Inside a small aircraft wing, this rib holds the skin to shape and carries the hinge rod of the control surfaces. Take the main spar's centre as datum. The spar is 80 mm wide and 100 mm high and passes through; the wing's nose lies 185 mm ahead. The skin's inner contour is supplied. Rear spars end at the rib's faces or a little short of them, with their front face 255 mm aft. The 10 mm hinge rod runs 310 mm aft and 34 mm below the datum, and its keeper plate takes one M4 screw 30 mm ahead of the rod. A jammed surface can push the rod fore and aft with 1.3 kN. Forty are needed a year, for outdoor use.

The hinge sets the thickness. At 4 mm, 1.3 kN on a 10 mm rod gives 33 MPa of bearing pressure, and the edge is wide enough to bond the skin on without flanges. So the rib is a flat laser-cut plate of 6061-T6, with nothing to fold.

The outline follows the skin with 0.1 mm for adhesive, and the spar's opening has the same gap. Behind the rear spar's line the plate is cut away except for a tongue 40 mm high, which ends in a 20 mm radius round the rod. Beside the 10.2 mm rod hole the tongue keeps 30 x 4 mm, so the 1.3 kN pulls it with only 11 MPa.

Three holes of 60, 70 and 50 mm take out metal between skin and spar where little load passes. The keeper's M4 thread goes straight through the plate. Only a rib at the rod's end uses it, but tapping all of them keeps one part number.

The model, in build123d:

```python
"""Hinge rib, drawn flat: x is the aircraft's y and runs aft, y is its z and runs up, and the main spar's centre lies at (-1000, 1855)."""

from collections import namedtuple
from build123d import *

Z = Vector(0, 0, 1)
BOND = 0.1  # glue line on metal
PITCH = {3: 0.5, 4: 0.7, 5: 0.8, 6: 1, 8: 1.25, 12: 1.75}
Tube = namedtuple("Tube", "w h wall r")
Bore = namedtuple("Bore", "at along d depth thread", defaults=[0])  # thread: the tapped depth
SPAR_Y = -1000
SPAR_Z = 1855
SPAR = Tube(80, 100, 3, 6)
WING_CHORD = 600
WING_Z = 1792
WING_SKIN = 0.6
AEROFOIL_START = (-700, WING_Z + WING_SKIN)
AEROFOIL = (400, (-15, 200), 2, (-125, 41), 2, (-35, 220), 2, (-27, 600), 80)
HINGE_RIB_T = 4
REAR_SPAR_Y = -745
ELEVON_Y = -690
ELEVON_Z = 1821
ROD_D = 10
HORN = 19
SERVO_Y = -820
SERVO_SCREWS = [(y, z) for y in (-87, 27) for z in (-11, 11)]
CLINCH_HOLE, KEEPER_ARM = 5.4, 30


def rod(at, along, d, length):
    return Solid.make_cylinder(d / 2, length, Plane(at, z_dir=along))


def down(points, z, d, depth, thread=0):
    return [Bore(Vector(x, y, z), -Z, d, depth, thread) for x, y in points]


def drill(holes):
    """Drills the part being built; a tapped hole goes on at its core size beyond the thread."""
    add([rod(h.at, h.along, h.d, h.thread or h.depth) for h in holes], mode=Mode.SUBTRACT)
    if cores := [rod(h.at, h.along, round(h.d - PITCH[h.d] + 0.01, 1), h.depth) for h in holes if 0 < h.thread < h.depth]:
        add(cores, mode=Mode.SUBTRACT)


def trace(start, heading, path, left=0.0, t=0.0):
    """Edges of a profile, `left` to the side of it. A bend to the left has the sheet's thickness t inside it."""
    at, way, edges = Vector(start), Vector(1, 0).rotate(Axis.Z, heading), []
    for step in path:
        side = Z.cross(way)
        if isinstance(step, tuple):
            angle, radius = step
            centre = at + side * (radius + t if angle > 0 else -radius)
            edges.append(Edge.make_three_point_arc(*(centre + (at + side * left - centre).rotate(Axis.Z, angle * k) for k in (0, 0.5, 1))))
            at, way = centre + (at - centre).rotate(Axis.Z, angle), way.rotate(Axis.Z, angle)
        else:
            edges.append(Edge.make_line(at + side * left, at + side * left + way * step))
            at += way * step
    return edges


def closed(edges):
    face = Face(Wire([*edges, Edge.make_line(edges[-1] @ 1, edges[0] @ 0)]))
    return face if face.normal_at().Z > 0 else -face


def aerofoil(outward):
    return trace(AEROFOIL_START, 180, AEROFOIL, outward)


KEEPER_HOLES = down([(ELEVON_Y - KEEPER_ARM, ELEVON_Z)], HINGE_RIB_T, 4, HINGE_RIB_T, HINGE_RIB_T)


def rib_web(kind, inset=0):
    """The plate's outline and holes; inset: how far it stands back from skin and spar beyond the glue line, 0 for this flat rib."""
    with BuildSketch(mode=Mode.PRIVATE) as web:
        add(closed(aerofoil(-BOND - inset)))
        with Locations((REAR_SPAR_Y - BOND, SPAR_Z)):
            Rectangle(WING_CHORD, WING_CHORD, align=(Align.MIN, Align.CENTER), mode=Mode.SUBTRACT)
        with Locations((SPAR_Y, SPAR_Z)):
            RectangleRounded(SPAR.w + 2 * (BOND + inset), SPAR.h + 2 * BOND, 2, mode=Mode.SUBTRACT)
        for y, z, d in [(-1105, 1850, 60)] + [(-895, 1852, 70), (-800, 1842, 50)] * (kind != "servo"):
            with Locations((y, z)):
                Circle(d / 2, mode=Mode.SUBTRACT)
        if kind == "servo":  # a servo's slot and screw holes, which this rib doesn't have
            with Locations((SERVO_Y, ELEVON_Z)):
                with Locations((0, -HORN)):
                    SlotCenterToCenter(2 * HORN, 16, rotation=90, mode=Mode.SUBTRACT)
                with Locations(*SERVO_SCREWS):
                    Circle(CLINCH_HOLE / 2, mode=Mode.SUBTRACT)
        if kind in ("hinge", "tip"):
            with Locations((ELEVON_Y, ELEVON_Z)):
                Circle(20)
                Rectangle(ELEVON_Y - REAR_SPAR_Y + 1, 40, align=(Align.MAX, Align.CENTER))
                Circle(ROD_D / 2 + BOND, mode=Mode.SUBTRACT)
    return web.sketch


kind = "hinge"

with BuildPart() as rib:
    extrude(rib_web(kind), HINGE_RIB_T)
    if kind == "hinge":
        drill(KEEPER_HOLES)

result = rib.part
```
